Background: the lower of two matching propeller guards on a 300 g camera quadcopter, which also serves as its electronics deck. Datum: craft centre, X right, Y to the nose, mm.

- Propellers: 63.5 across, at (±49.5, ±37.75).
- M2 screws into 3.5 spacers at (±85.55, ±43.46), (±43.79, ±73.8) and (±55.4, 0).
- M2 clamp screws at (±21.9, ±12.75) and (±16, ±53.7), over arm roots 6 wide.
- Camera cage: tabs 5 long in Y and 2.5 to 2.7 thick, inner faces at x ±11, centred on y 53.7. The cage hangs down in front from y 62.7.
- Boards, up to 55 g: M2 on 20 and 25.5 squares, centred on y 0 and ±25.5.
- Motor wires come up from below at both sides.
- A wall pushes 150 N sideways on an outermost screw point; the guard may give about 2.
- 2,000 a year.

One FR4 plate, 1.5 mm thick, does both jobs, so the deck stiffens the rings. It is drilled and routed, without break-off tabs on the rings, where a stub would be a weak spot.

The bores are 67.5 mm, which leaves 2 mm round the blades and matches the permitted give. Rings are 4.05 mm wide. Each outer screw gets a lobe of 2.7 mm radius, which leaves 1.6 mm outside its hole. Front and rear rings merge at the side screws.

Both board squares have their holes on the same diagonals, so crossed braces 9 mm wide carry them all. Bars 12.5 mm wide cover the inner arm roots. The openings left at the sides, between y ±7.3, take the motor wires.

The tab slots are 5.2 x 2.9 mm, room for the thickest tab plus 0.2 mm. Their corners are relieved for a 1 mm cutter, so square tabs seat fully. The nose ends at y 62.5, just behind the cage.

The model, in CadQuery:

```python
"""Lower guard."""

from math import cos, radians, sin, sqrt
import cadquery as cq

PLATE_T = 1.5  # unclad sheet, ordered in these thicknesses
CAGE_T = 2.5
CORNER_R = 1.1  # inside corners for a 2 mm cutter
FINE_R = 0.6  # inside corners for a 1 mm cutter
BLEND_R = 2
SCREW_HOLE = 2.2
CROSS_L = 22
ROTOR_X = 99 / 2
ROTOR_Y = 75.5 / 2
GUARD_OD = 75.6
GUARD_ID = 67.5
RING_POST_R = 36.5
RING_POST_ANGLES = (9, 9 + 90)
LOBE_R = 2.7
SIDE_POST_X = 55.4
CENTRE_POST_X = 21.9
CENTRE_POST_Y = 12.75
END_POST_Y = 53.7
ACTION_CAM = 32  # M2 square for an action camera, which shares two standoff screws
END_POST_X = ACTION_CAM / 2
EYE_R = 3  # material round each clamp screw
TAIL_Y = END_POST_Y + EYE_R
NOSE_Y = 62.5
NOSE_RELIEF_R = 3
SCALLOP_R = 11
SCALLOP_DEPTH = 3.5
BOARD_SMALL = 20
BOARD_LARGE = 25.5
BRACE_W = 9
BRACE_L = 41
DECK_RAIL_R = 39
SIDE_WINDOW_Y = 7.3
POST_BAR_W = 12.5
END_WINDOW_Y = 50
TAB_L = 5
TAB_PLAY = 0.2  # in the slots of both guard plates
SHEET_TOLERANCE = 0.2  # on the laminate's thickness; the slots and the tabs leave room for it


def polar(centre, radius, angle):
    return (centre[0] + radius * cos(radians(angle)), centre[1] + radius * sin(radians(angle)))


def pair(x, y):
    return [(-x, y), (x, y)]


def four(x, y):
    return pair(x, y) + pair(x, -y)


def sharp(face, near=None, within=0):
    """The sharp corners of a face: all, or those within a distance of some points."""
    ends = [(edge.positionAt(end), edge.tangentAt(end)) for edge in face.Edges() for end in (0, 1)]
    found = []
    for vertex in face.Vertices():
        at = vertex.Center()
        ways = [way for end, way in ends if (end - at).Length < 1e-4]
        if abs(ways[0].dot(ways[1])) < 0.9999 and (near is None or any((at - cq.Vector(*p)).Length < within for p in near)):
            found.append(vertex)
    return found


ROTOR = (ROTOR_X, ROTOR_Y)
ROTORS = four(*ROTOR)
LOBE_POSTS = [p for angle in RING_POST_ANGLES for p in four(*polar(ROTOR, RING_POST_R, angle))]
RING_POSTS = LOBE_POSTS + pair(SIDE_POST_X, 0)
CLAMP_POSTS = four(CENTRE_POST_X, CENTRE_POST_Y) + four(END_POST_X, END_POST_Y)
POSTS = CLAMP_POSTS + RING_POSTS
TABS = pair((CROSS_L + CAGE_T + SHEET_TOLERANCE) / 2, END_POST_Y)
BOARD_PLACES = (-BOARD_LARGE, 0, BOARD_LARGE)
BOARD_HOLES = sorted({(x, y + place) for place in BOARD_PLACES for side in (BOARD_SMALL, BOARD_LARGE) for x, y in four(side / 2, side / 2)})


def guard_outline():
    """Four discs with screw lobes, joined by the deck, the tail bar and the nose tongue."""
    reach = GUARD_OD / 2 + NOSE_RELIEF_R
    relief = (ROTOR_X - sqrt(reach**2 - (NOSE_Y - ROTOR_Y) ** 2), NOSE_Y)
    tip = (relief[0] - NOSE_RELIEF_R, NOSE_Y)
    outline = (
        cq.Sketch()
        .polygon([(-ROTOR_X, ROTOR_Y), ROTOR, relief, (-relief[0], NOSE_Y), (-ROTOR_X, ROTOR_Y)])
        .push(pair(*relief))
        .circle(NOSE_RELIEF_R, mode="s")
        .reset()
        .push(ROTORS)
        .circle(GUARD_OD / 2)
        .reset()
        .push([(0, (ROTOR_Y - TAIL_Y) / 2)])
        .rect(2 * ROTOR_X, TAIL_Y + ROTOR_Y)
        .reset()
        .push([(0, NOSE_Y - SCALLOP_DEPTH + SCALLOP_R)])
        .circle(SCALLOP_R, mode="s")
        .reset()
        .push(LOBE_POSTS)
        .circle(LOBE_R)
        .reset()
        .clean()
    )
    face = outline.faces().val()
    face = face.fillet2D(FINE_R, sharp(face, pair(*tip), CORNER_R))
    return face.fillet2D(BLEND_R, sharp(face))


def window_faces():
    """What the braces and rails leave open."""
    windows = (
        cq.Sketch()
        .rect(2 * ROTOR_X, 2 * END_WINDOW_Y)
        .push(ROTORS)
        .circle(DECK_RAIL_R, mode="s")
        .reset()
        .push([(0, y) for y in BOARD_PLACES])
        .rect(BRACE_L, BRACE_W, angle=45, mode="s")
        .rect(BRACE_L, BRACE_W, angle=-45, mode="s")
        .reset()
        .push(four(CENTRE_POST_X, SIDE_WINDOW_Y + POST_BAR_W / 2))
        .rect(BOARD_LARGE, POST_BAR_W, mode="s")
        .reset()
        .clean()
    )
    return [face.fillet2D(CORNER_R, sharp(face)) for face in windows.faces().vals()]


plate = cq.Workplane("XY").newObject([guard_outline()]).extrude(PLATE_T)
plate = plate.pushPoints(ROTORS).circle(GUARD_ID / 2).cutThruAll()

# Slots for the cage's tabs, with relieved corners.
width, length = CAGE_T + SHEET_TOLERANCE + TAB_PLAY, TAB_L + TAB_PLAY - 2 * FINE_R
plate = (
    plate.pushPoints(TABS)
    .rect(width, length)
    .cutThruAll()
    .pushPoints([(x, y + end) for x, y in TABS for end in (-length / 2, length / 2)])
    .slot2D(CAGE_T + 2 * FINE_R, 2 * FINE_R)
    .cutThruAll()
)

plate = plate.cut(cq.Workplane("XY").newObject(window_faces()).extrude(PLATE_T))
plate = plate.pushPoints(POSTS + BOARD_HOLES).circle(SCREW_HOLE / 2).cutThruAll()

result = plate
```
